Sharp glass offcuts go into a small ABS box on the side of our fibre cleaver. It needs a hinged cover that stays shut when the tool is carried or tipped, and opens with one finger.

Take the hinge pin's axis as datum; it lies level with the box's rim. The pin is 1.5 x 20 mm, fixed in an 8 mm wide knuckle in the middle of the box. The box is 31 mm wide, and its walls stand 2.5 and 28 mm in front of the pin. The tool's side is 0.4 mm from the box's left wall. On the front wall is a rib 8 mm wide and 0.8 mm proud, which ends 6.4 mm below the rim with a 45° underside.

The cover should swing right over and hang behind the box, out of the way. It is opened many times a day, indoors. 6,000 a year.

A hinge, a finger lip and a springy catch in one piece suit a moulding in ABS. The plate is 2 mm thick and as wide as the box, so it stays off the tool's side.

Two knuckles, 5.8 mm long, stand either side of the box's own with 0.2 mm gaps. They turn on the pin with 1.7 mm bores, drilled in line after moulding.

For the catch, a tongue 7 mm wide and 0.8 mm thick hangs 8.2 mm down in front of the rib. Its barb reaches 0.6 mm under the rib. Both faces slope at about 45°, so a lift pushes the tongue aside instead of locking it. The lift also swings the barb about 0.14 mm forward, so the tongue bends about 0.46 mm, and the strain is about 1.5 x 0.8 x 0.46/7² = 1.1%. ABS flexed many times a day bears about 1.2%; a tongue 1.1 mm thick would reach 1.5%. A sharp root would raise the strain again, so it is rounded by 0.4 mm on both sides; the side toward the rib is the one that a lift stretches. The tongue hangs 0.5 mm clear of the rib, which leaves room for that radius. Its life and release force are to be tested. A side core forms the barb.

The plate overhangs the box by 6.5 mm for the finger, with a 1.5 mm rim, a deeper tab at the left and three low grip ribs.

CAD program (CadQuery, mm):

```python
"""Box cover. About its pin."""

import cadquery as cq

DRAFT = 1
PIN_L = 20
PIN_FREE = 1.7
BOX_W = 31
BOX_FRONT = -13
BOX_REAR = 12.5
BOX_R = 2.5
BOX_WALL = 1.5
COVER_T, COVER_FRONT, COVER_EDGE, COVER_LIP, COVER_TAB = 2, -19.5, 0.6, 1.5, (7.5, 3.5)
COVER_R, COVER_GAP, BOX_KNUCKLE_W, COVER_PLAY = 2, 2.5, 8, 0.2
COVER_Y = BOX_REAR + COVER_GAP
COVER_PANEL, COVER_RIB_Y, COVER_RIB_PITCH, COVER_RIB_W, COVER_RELIEF = (26, -10.5, 10.5), -15.5, 1.8, 0.9, 0.4
SNAP_RIB_T = 0.8
SNAP_DEPTH = 6.4
TONGUE_W = 7
TONGUE_T = 0.8  # a thicker one strains the ABS too far
TONGUE_L = 8.2
TONGUE_R = 0.4  # at the root
TONGUE_GAP = 0.5  # to the rib, with room for the root's radius
BARB_W = 6
BARB = 1.1
BARB_LAND = 0.3
TONGUE_Y = BOX_FRONT - SNAP_RIB_T - TONGUE_GAP - COVER_Y


def pad(x0, x1, y0, y1, start, end, r=0, taper=0, corners=None):
    """A rectangle between its sides, extruded from one level to another; its walls lean in by the taper."""
    outline = cq.Sketch().rect(x1 - x0, y1 - y0)
    if r:
        outline = outline.vertices(corners).fillet(r)
    return (
        cq.Workplane("XY", origin=((x0 + x1) / 2, (y0 + y1) / 2, start))
        .placeSketch(outline)
        .extrude(end - start, taper=taper)
    )


ACROSS = "YZ"  # y and z, levels along x
moulded = False

w, front, lip = BOX_W / 2, COVER_FRONT - COVER_Y, BOX_FRONT - COVER_Y - 2 * COVER_PLAY
panel_w, panel_front, panel_rear = COVER_PANEL

cover = pad(-w, w, front, -COVER_GAP, 0, COVER_T, BOX_R, DRAFT).faces(">Z").edges().fillet(COVER_EDGE)
cover = cover.union(
    pad(-panel_w / 2, panel_w / 2, panel_front - COVER_Y, panel_rear - COVER_Y, COVER_T, COVER_T + COVER_RELIEF, 0.8, 20)
)

# grip ribs
ribs = (
    cq.Workplane("XY", origin=(0, COVER_RIB_Y - COVER_Y, COVER_T))
    .rarray(1, COVER_RIB_PITCH, 1, 3)
    .slot2D(panel_w + COVER_RIB_W, COVER_RIB_W)
    .extrude(COVER_RELIEF, taper=20)
)
cover = cover.union(ribs)

# rim of the finger lip, and its tab
rim = (
    pad(-w, w, front, lip, 0, -COVER_LIP, BOX_R, DRAFT, "<Y")
    .union(pad(-w, COVER_TAB[0] - w, front, lip, 0, -COVER_TAB[1], BOX_R, DRAFT, "<X and <Y"))
    .cut(pad(BOX_WALL - w, w - BOX_WALL, front + BOX_WALL, 0, 0, -COVER_TAB[1], BOX_R - BOX_WALL, -DRAFT))
)
cover = cover.union(rim)

# tongue, with its root rounded on both sides
tongue_front, mid = TONGUE_Y - TONGUE_T, TONGUE_R * (1 - 0.5**0.5)
tongue_root = (
    cq.Workplane(ACROSS, origin=(-TONGUE_W / 2, 0, 0))
    .moveTo(tongue_front - TONGUE_R, 0)
    .threePointArc((tongue_front - mid, -mid), (tongue_front, -TONGUE_R))
    .lineTo(TONGUE_Y, -TONGUE_R)
    .threePointArc((TONGUE_Y + mid, -mid), (TONGUE_Y + TONGUE_R, 0))
    .close()
    .extrude(TONGUE_W)
)
cover = cover.union(tongue_root)
cover = cover.union(
    pad(-TONGUE_W / 2, TONGUE_W / 2, tongue_front, TONGUE_Y, -TONGUE_R, -TONGUE_L, taper=DRAFT / 2)
)

# barb
root, nose = TONGUE_Y - COVER_PLAY, TONGUE_GAP - SNAP_DEPTH - BARB
barb = (
    cq.Workplane(ACROSS)
    .polyline(
        [
            (root, nose + BARB + COVER_PLAY),
            (root, -TONGUE_L),
            (TONGUE_Y + COVER_PLAY, -TONGUE_L),
            (TONGUE_Y + BARB, nose - BARB_LAND),
            (TONGUE_Y + BARB, nose),
        ]
    )
    .close()
    .extrude(BARB_W / 2, both=True)
)
cover = cover.union(barb)

# knuckles
knuckle_l = (PIN_L - BOX_KNUCKLE_W) / 2 - COVER_PLAY
for start in (-PIN_L / 2, PIN_L / 2 - knuckle_l):
    knuckle = (
        cq.Workplane(ACROSS, origin=(start, 0, 0))
        .moveTo(0, COVER_R)
        .lineTo(-COVER_GAP - BOX_WALL, COVER_R)
        .lineTo(-COVER_GAP - BOX_WALL, 0)
        .lineTo(-COVER_R, 0)
        .threePointArc((0, -COVER_R), (0, COVER_R))
        .close()
        .extrude(knuckle_l)
    )
    cover = cover.union(knuckle)

if not moulded:
    cover = cover.cut(cq.Workplane(ACROSS, origin=(-w, 0, 0)).circle(PIN_FREE / 2).extrude(BOX_W))

result = cover
```
